A folding drone arm is locked by hand with this ring, which must press two joint faces together with at least 750 N when turned with 5 N m, against a bending moment of up to 13 N m. Measured outward from the joint face, the fixed side has an M38 x 1.5 male thread from -11 mm to 0 and, centred at -12.4 mm, an O-ring of 1.5 mm cord on a 36 mm groove floor; the arm side has a 36.2 mm head that ends in a step at 26.5 mm, then a 31 mm sleeve and a 28 mm tube. Unlocked, it slides back along the arm until the hinge, which reaches 14 mm out, is free; 1,800 are needed a year, for outdoor use.

This is a union nut: a thread at one end, and at the other an inner shoulder that pulls on the head's step. With thread and shoulder greased, 5 N m gives 5 / (0.15 x (21.4 + 16.9) + 0.24 mm), about 840 N. I estimate that the faces then stay fully shut to 8 N m of bending and bear to about 14, so at 13 they open slightly on one side. The shoulder is 2.5 mm thick and bears with about 5 MPa.

I turn it from 6061, 42 mm across and 44 mm long. The bore is 36.4 mm over the head. The neck is 31.3 mm, so the ring slides back over sleeve and tube. The mouth is 38.5 mm, which squeezes the O-ring's cord by a sixth; its drag keeps the ring from running loose.

Five grooves and 30 flutes give the hand a grip. They are only 0.4 and 0.3 mm deep, because the wall at the mouth is 1.75 mm and the first groove leaves 1.35 mm.

The model, in build123d:

```python
"""Arm collar. A union nut: it runs on the fixed side's thread, and its shoulder draws the arm side's face against the fixed one. With PTFE grease on thread and shoulder, 5 N m clamp with 840 N."""

from build123d import *

LOCK_THREAD = 38
LOCK_L = 11
HEAD_L = 26.5
COLLAR_D, COLLAR_FROM, COLLAR_TO, COLLAR_THREAD_TO = 42, -15, 29, 3
COLLAR_MOUTH, COLLAR_BORE, COLLAR_NECK = 38.5, 36.4, 31.3
COLLAR_GROOVES, COLLAR_GROOVE_W, COLLAR_GROOVE_DEPTH = [-12 + 6.5 * k for k in range(5)], 1, 0.4
FLUTES, FLUTE_D, FLUTE_DEPTH = 30, 6, 0.3


def turned(points, axis=Axis.Z):
    """A solid of revolution: points are (radius, z) about Z, or (x, radius) about X."""
    with BuildPart() as body:
        with BuildSketch(Plane.XZ):
            Polygon(*points, align=None)
        revolve(axis=axis)
    return body.part


COLLAR_OUTLINE = [(COLLAR_FROM, COLLAR_D / 2 - 0.5), (COLLAR_FROM + 0.5, COLLAR_D / 2), (COLLAR_TO - 1.5, COLLAR_D / 2), (COLLAR_TO, COLLAR_D / 2 - 1.5)]
COLLAR_MOUTH_OUTLINE = [(COLLAR_FROM, COLLAR_MOUTH / 2 + 0.4), (COLLAR_FROM + 0.8, COLLAR_MOUTH / 2), (-LOCK_L, COLLAR_MOUTH / 2)]
COLLAR_SHOULDER = [(HEAD_L, COLLAR_BORE / 2), (HEAD_L, COLLAR_NECK / 2 + 0.4), (HEAD_L + 0.4, COLLAR_NECK / 2), (COLLAR_TO, COLLAR_NECK / 2)]

thread = [((COLLAR_MOUTH - LOCK_THREAD) / 2 - LOCK_L, LOCK_THREAD / 2), (COLLAR_THREAD_TO, LOCK_THREAD / 2), (COLLAR_THREAD_TO, COLLAR_BORE / 2)]
with BuildPart() as collar:
    add(turned(COLLAR_OUTLINE + (COLLAR_MOUTH_OUTLINE + thread + COLLAR_SHOULDER)[::-1], Axis.X))
    with BuildSketch(Plane.XZ):
        with Locations(*[(x, COLLAR_D / 2) for x in COLLAR_GROOVES]):
            Rectangle(COLLAR_GROOVE_W, 2 * COLLAR_GROOVE_DEPTH)
    revolve(axis=Axis.X, mode=Mode.SUBTRACT)
    with BuildSketch(Plane.YZ.offset(COLLAR_FROM)):
        with PolarLocations((COLLAR_D + FLUTE_D) / 2 - FLUTE_DEPTH, FLUTES):
            Circle(FLUTE_D / 2)
    extrude(amount=COLLAR_GROOVES[-1] - COLLAR_FROM, mode=Mode.SUBTRACT)

result = collar.part
```
